Front housing of a disk carrier in a server bay. Datum: x from the middle, y rearward from the disk drive's front, z from the lower guide's underside.

- Rear: a metal wall, faced with a 0.3 mm steel shield that starts at y −21.5. The shield folds forward along both flanks, x 12.85 to 13.15, to y −37, and over the roof to y −29. Above z 93.9 its flanks are cut back at 45°, clear of the lever's cheeks and their stop. Two 2.2 mm tapping screws come through both at (x 0, z 99.5) and (9, 13).
- Lever: covers the front above z 21, forward of y −41. It turns on a 3 mm pin at y −35.3, z 100. Its cheeks, x 11.1 to 13.2, have a flat rear face 4.6 mm from the axis, 10 mm long. Stop it at 45° against 30 N, 79 mm from the pin. Two ribs on its back, x 8.6 to 10.7 on either side, z 45 to 80, stand 2.5 mm rearward. A lug for the button's catch, 6 mm wide, z 22.5 to 26.5, reaches back to y −36.2.
- Its torsion spring: x 4.4 to 9.1 on the pin. The leg at x 4.8 runs rearward and bears up under the housing's roof; the one at x 8.7 runs forward and down to the lever's back.
- Button: 10 mm square at z 10.4, travel 2 mm. Its catch turns on a 2 mm pin at y −30.5, z 23.3.
- Air: four passages, 16 × 10.5 mm, at z 33.9, 46.8, 59.7, 72.6.
- Two light pipes, 3 × 1.6 mm, at x ±2.05, z 2.45.
- Ground clip: 0.06 mm spring steel, 17.8 mm long. Its two hooks pinch the front edge of a 1.2 mm roof at y −34; between them, over 4 mm, the clip's edge lies 1.6 mm further back.
- Room: 27 wide, 107 high.
- Flame class V-0; 500,000 a year.

So many guides, ducts and pivots in one small body call for moulding. PC-ABS of class V0 is tough and meets the flame rule. The tool opens along the depth, which draws ducts, button well and spring bay from the rear; two slides form the flanks and the pin holes.

- **Hinge:** a knuckle 13.8 mm long, with 1.6 mm of wall round the pin, leaves the rest of the bay to the spring. The upper screw's boss sits right behind it, so the lever's pull goes straight to the metal wall.
- **Stop:** two slanted ledges meet the cheeks at 45°, each about 2 × 9.7 mm. With a mean arm of 4.9 mm they bear 30 × 79 / 4.9 / (2 × 19) ≈ 13 MPa, well within the plastic's strength. A rim widens the ledges to the cheeks' full width.
- **Air:** dividers between the ducts reach 1.15 mm into the lever, so less air slips past sideways.

The part in CadQuery (millimetres):

```python
"""Bezel."""

import cadquery as cq
from math import cos, radians, sin, tan

WIDTH = 101.6
LOW_RAIL_T = 2.8
TOP_RAIL_T = 2.3
RAIL_GAP = WIDTH + 0.3
FRAME_H = LOW_RAIL_T + RAIL_GAP + TOP_RAIL_T
BACK = -21.5
HALF, BODY_HALF, FACE_HALF, FACE, FLANK, SEAM, SUNK, COLLAR = 13.2, 12.6, 7.4, -46.4, -42.5, -41, -43.8, -37.1
BEZEL_H, ROOF_T, ROOF_EDGE, CHEEK_X, BAY_HALF, SHOULDER, LEDGE, DRAFT = 106.4, 1.2, -34, 11.1, 9.5, -24.8, 1, 0.6
BEZEL_PLAN = [(BODY_HALF, BACK, 0.4), (BODY_HALF, COLLAR), (HALF, COLLAR), (HALF, FLANK, 1), (FACE_HALF, FACE, 1)]
HINGE, HINGE_D, HEEL_R, KNUCKLE_R, OPEN = (-35.3, 100), 3, 4.6, 3.2, 45
VENTS, VENT_SIZE, DIVIDER_END, SILL = [33.9 + 12.9 * k for k in range(4)], (16, 10.5), -35.5, HINGE[1] - 2.8
BUTTON_Z = 10.4
BUTTON_W = 10
WELL_FRONT = -42
WELL_HALF = 5.4
WELL_TOP = 27.3
WELLS = [(WELL_HALF, BUTTON_Z - WELL_HALF, BUTTON_Z + WELL_HALF), (3.4, BUTTON_Z, 22), (WELL_HALF, 17.4, WELL_TOP)]
CATCH = (-30.5, 23.3)
CATCH_PIN_D = 2
COIL_PITCH = 0.75
COIL_TURNS = 5
COIL_X = 4.8
LEG_ANGLES = (19, 12.5)
WRAP = 360 * COIL_TURNS + 90 - sum(LEG_ANGLES)
LEG_X = COIL_X + COIL_PITCH * WRAP / 360
BEZEL_SCREWS = [(0, 99.5), (9, 13)]  # the upper one lies behind the hinge, and takes the lever's pull
PIPE_X = (-2.05, 2.05)
PIPE_W = 3
PIPE_T = 1.6
PIPE_Z = (0.2, 1.65)
CHANNEL_HALF = 4.1
CHANNEL_TOP = 3.8
RIB_H = 2.5
RIB_SLOT_X = (8.2, 11.15)
RIB_SLOT_Z = (43.5, 82)
CLIP_EDGE = 1.6
CLIP_BARB, CLIP_BARB_HALF = ROOF_EDGE + CLIP_EDGE - 0.3, 1.2


def outline(points):
    """A sketch through (x, y) or (x, y, corner radius)."""
    corners = [p[:2] for p in points]
    sketch = cq.Sketch().polygon(corners + corners[:1])
    for x, y, radius in (p for p in points if len(p) > 2):
        sketch = sketch.reset().vertices(cq.selectors.NearestToPointSelector((x, y, 0))).fillet(radius)
    return sketch.reset()


def across_x(half):
    return half + [(-x, *rest) for x, *rest in half[::-1]]


def turned(point, angle, about=(0, 0)):
    c, s = cos(radians(angle)), sin(radians(angle))
    return about[0] + point[0] * c - point[1] * s, about[1] + point[0] * s + point[1] * c


def front(y):
    """A workplane in x and z, which extrudes toward the viewer."""
    return cq.Workplane("XZ", origin=(0, y, 0))


def side(x):
    """A workplane in y and z."""
    return cq.Workplane("YZ", origin=(x, 0, 0))


def box(x0, x1, y0, y1, radius=0):
    sketch = cq.Sketch().push([((x0 + x1) / 2, (y0 + y1) / 2)]).rect(x1 - x0, y1 - y0).reset()
    return sketch.vertices().fillet(radius).reset() if radius else sketch


def cheek_relief(play, rear=SHOULDER):
    """The corner that the lever's cheek swings in; its slant stops the open lever."""
    y, z = turned((HEEL_R + play, 0), -OPEN, HINGE)
    floor = HINGE[1] - HEEL_R - 0.3 - play
    return [(rear, z + (rear - y) / tan(radians(OPEN))), (y + (floor - z) * tan(radians(OPEN)), floor)]


slant, ledge = cheek_relief(0), cheek_relief(LEDGE)
lip = SEAM + 1.6

profile = outline([(BACK, 0.3), (FACE, 0), (FACE, 4.8), (SUNK, 5.1), (SUNK, 15.5), (FACE, 18.4), (FACE, 20.6), (SEAM, 26), (SEAM, 97), (-39.6, 103.2, 4),
                   (ROOF_EDGE, BEZEL_H - ROOF_T - 0.2), (ROOF_EDGE, BEZEL_H), (BACK, BEZEL_H - 0.15, 0.4)])
bezel = side(0).placeSketch(profile).extrude(HALF, both=True)
bezel = bezel.intersect(cq.Workplane("XY").placeSketch(outline(across_x(BEZEL_PLAN))).extrude(BEZEL_H))
for s in (-1, 1):
    # a rim makes the lever's stop as wide as its cheek
    rim = [*slant, (COLLAR, slant[1][1]), (COLLAR, ledge[1][1]), *ledge[::-1]]
    bezel = bezel.union(side(s * BODY_HALF).polyline(rim).close().extrude(s * (HALF - BODY_HALF)))
    relief = [*slant, (FACE, slant[1][1]), (FACE, FRAME_H), (SHOULDER, FRAME_H)]
    bezel = bezel.cut(side(s * (CHEEK_X - 0.3)).polyline(relief).close().extrude(s * 3))

# cored from the rear: ducts, hinge bay and side rooms
rooms = [box(-11.2, 11.2, z - 5.75 + 0.4 * (z == VENTS[0]), z + 5.75, 0.8) for z in VENTS]
rooms.append(box(-BAY_HALF, BAY_HALF, 80, BEZEL_H - ROOF_T + 0.1, 0.8))
for x0, x1 in ((-11.2, -6.7), (6.7, 11.2)):
    rooms.append(box(x0, x1, 1.8, WELL_TOP, 0.8))
for room in rooms:
    bezel = bezel.cut(front(BACK).placeSketch(room).extrude(BACK - lip, taper=DRAFT))
# only the middle divider runs back to the shield
for low, high in (VENTS[:2], VENTS[2:]):
    bezel = bezel.cut(front(BACK).placeSketch(box(-10.4, 10.4, low, high)).extrude(BACK - DIVIDER_END, taper=DRAFT))
for x0, x1 in ((-11, -6.9), (6.9, 11)):
    bezel = bezel.cut(front(lip).placeSketch(box(x0, x1, 2, 23, 0.6)).extrude(lip - WELL_FRONT, taper=DRAFT))
for half, low, high in WELLS:  # the button's guide, a neck and the catch's room
    bezel = bezel.cut(front(BACK).placeSketch(box(-half, half, low, high, 0.6)).extrude(BACK - WELL_FRONT, taper=DRAFT))
# channel of the light pipes
channel = box(-CHANNEL_HALF, CHANNEL_HALF, -2, CHANNEL_TOP, 0.5)
bezel = bezel.cut(front(BACK).placeSketch(channel).extrude(BACK - FACE - 1.6, taper=DRAFT))

# windows in the front wall
vent_x, vent_z = VENT_SIZE[0] / 2 + 0.3, VENT_SIZE[1] / 2 - 0.15
windows = [box(-vent_x, vent_x, z - vent_z, z + vent_z, 1) for z in VENTS]
windows.append(box(0.2 - BAY_HALF, BAY_HALF - 0.2, SILL, BEZEL_H))
windows.append(box(LEG_X - 1, BAY_HALF - 0.2, 88.5, HINGE[1]))
for window in windows:
    bezel = bezel.cut(front(lip).placeSketch(window).extrude(2))
# room for the lever's ribs
rib_slot = front(SEAM).placeSketch(box(*RIB_SLOT_X, *RIB_SLOT_Z)).extrude(-RIB_H - 0.3)
bezel = bezel.cut(rib_slot).cut(rib_slot.mirror("YZ"))
# barb that keeps the ground clip on the roof
bezel = bezel.union(
    side(0)
    .polyline([(ROOF_EDGE, BEZEL_H - 0.1), (ROOF_EDGE, BEZEL_H), (CLIP_BARB, BEZEL_H + 0.3), (CLIP_BARB, BEZEL_H - 0.1)])
    .close()
    .extrude(CLIP_BARB_HALF, both=True)
)
button_half = BUTTON_W / 2 + 0.2
for opening in (
    box(-button_half, button_half, BUTTON_Z - button_half, BUTTON_Z + button_half, 0.7),
    box(-3.5, 3.5, 22, WELL_TOP - 0.2),
):
    bezel = bezel.cut(front(WELL_FRONT).placeSketch(opening).extrude(5))
bezel = bezel.cut(
    front(FACE)
    .pushPoints([(x, PIPE_Z[1] + PIPE_T / 2) for x in PIPE_X])
    .rect(PIPE_W + 0.2, PIPE_T + 0.3)
    .extrude(-2)
)

# the ducts' dividers reach into the lever
bezel = bezel.union(
    front(SEAM)
    .pushPoints([(0, (a + b) / 2) for a, b in zip(VENTS, VENTS[1:])])
    .rect(VENT_SIZE[0] - 0.4, 2.2)
    .extrude(1.15, taper=3)
)
# knuckle, on a web from the front wall
knuckle_w = 10 + COIL_X - 1
bezel = bezel.union(side(-10).pushPoints([HINGE]).circle(KNUCKLE_R).extrude(knuckle_w))
bezel = bezel.union(
    side(-10)
    .polyline([(SEAM + 0.5, 95.4), (HINGE[0], 95.6), (HINGE[0], 97.5), (SEAM + 0.5, SILL)])
    .close()
    .extrude(knuckle_w)
)
for x in (-2, 2):
    bezel = bezel.union(
        side(x)
        .polyline([(HINGE[0], 96), (HINGE[0], 102.9), (-40.5, 102), (-40.5, 96)])
        .close()
        .extrude(0.6, both=True)
    )
# screw bosses
bezel = bezel.union(
    front(WELL_FRONT).pushPoints([BEZEL_SCREWS[1]]).rect(5.6, 4.8).extrude(WELL_FRONT - BACK, taper=DRAFT)
)
bezel = bezel.union(
    front(HINGE[0]).pushPoints([BEZEL_SCREWS[0]]).circle(2.6).extrude(HINGE[0] - BACK, taper=DRAFT)
)
bezel = bezel.cut(front(BACK).pushPoints(BEZEL_SCREWS).circle(0.92).extrude(10.6, taper=DRAFT))
bezel = bezel.cut(side(0).pushPoints([HINGE]).circle(HINGE_D / 2 + 0.1).extrude(HALF, both=True))
bezel = bezel.cut(side(0).pushPoints([CATCH]).circle(CATCH_PIN_D / 2 + 0.05).extrude(HALF, both=True))

result = bezel
```
